In a floor pit, a treatment couch turns on a slewing ring. Design the bed that carries the ring; 400 a year. Measure from the turning axis, with Y toward the machine's stand.

- Below: two steel box beams along Y, 200 wide with 10 mm walls, centred at X ±400. The bed is welded to them.
- Ring: fixed race 950 outside, twelve M16 on a 900 circle, 20 of thread wanted. It must be centred.
- Drive: a right-angle gearmotor with a 160 square flange hangs at Y 844 and slides 4 inward and 26 outward. Its tail reaches Y 1,170. It must lift out upward.
- Welded on top: motor rails at X ±125, Y 724 to 1,034, and a hatch curb, X ±275, Y 665 to 1,227.
- Four 18 mm posts on a 1,440 circle, at 45°.
- Cables rise through the middle.

Couch and patient weigh 12 kN, acting 1.3 m off the axis, at any angle.

The ring needs a flat, centred seat on a frame that is welded, so the order of work matters most. I laser-cut the bed from 25 mm S355, weld it to the beams, weld on the motor rails, the curb and the posts, and only then mill the seat and drill and tap its holes. Welding afterwards would warp the seat.

The seat is a track 3 mm deep and 950.1 across, whose rim centres the ring. Under it 22 mm remain for the 20 mm of thread. Six of the holes lie over the beams; these I drill and tap on through the beam's 10 mm top wall, so that the tap can run out. The couch's 15.6 kN m load the worst of the twelve screws with about 6 kN, which is little for M16.

The plan is a 1,100 mm square, wide enough for the beams and for the post holes in its corners. A tongue 800 wide runs to Y 1,239 under the motor rails and the curb. A notch 180 wide, open at the end, lets motor and tail hang through and lift straight out. The 400 mm centre hole passes the cables.

The part in CadQuery (millimetres):

```python
"""Turntable bed. The turn motor hangs in its notch, and lifts out through the hatch over it."""

import cadquery as cq

POST_D = 18
BEAM_X = 400
BED_T = 25
BED_HALF = 550
TURNTABLE_R = 700
HATCH_Y = 665
HATCH_SIZE = 550
CURB_T = 12
MAIN_RING = (710, 830, 950, 80, 18, 760, 900, 16, 12, 0)
PILOT = 3
PILOT_PLAY = 0.1
MAIN_CHAIN = (25.4, 15.88, 15, 114, 19, 844, 36.1)
TURN_MOTOR = (160, 115, 130, 12, 100, 50)


def panel(u0, u1, v0, v1, radius):
    return (
        cq.Workplane("XY")
        .center((u0 + u1) / 2, (v0 + v1) / 2)
        .rect(u1 - u0, v1 - v0)
        .extrude(BED_T)
        .edges("|Z")
        .fillet(radius)
    )


def seat_sizes(slew):
    return slew[2] + PILOT_PLAY, slew[1] - 10


FAR = 3000
TURN_MOTOR_AT = (0, MAIN_CHAIN[5])

y, notch = TURN_MOTOR_AT[1], TURN_MOTOR[0] / 2 + 10
bed = (
    panel(-BED_HALF, BED_HALF, -BED_HALF, BED_HALF, 40)
    .union(panel(-BEAM_X, BEAM_X, 0, HATCH_Y + HATCH_SIZE + 2 * CURB_T, 40))
    .cut(panel(-notch, notch, y - notch, FAR, 20))
)

# The sunk track for the outer ring, in the top face
outside, inside = seat_sizes(MAIN_RING)
seat = (
    cq.Workplane("XY", origin=(0, 0, BED_T - PILOT))
    .circle(outside / 2)
    .circle(inside / 2)
    .extrude(PILOT)
)

result = (
    bed.cut(seat)
    .faces(">Z")
    .workplane(origin=(0, 0, BED_T))
    .hole(400)
    # they hold the pit ring until the screed is poured
    .polarArray(TURNTABLE_R + 20, 45, 360, 4)
    .hole(POST_D)
    .polarArray(MAIN_RING[6] / 2, MAIN_RING[9], 360, MAIN_RING[8])
    .hole(MAIN_RING[7])
)
```
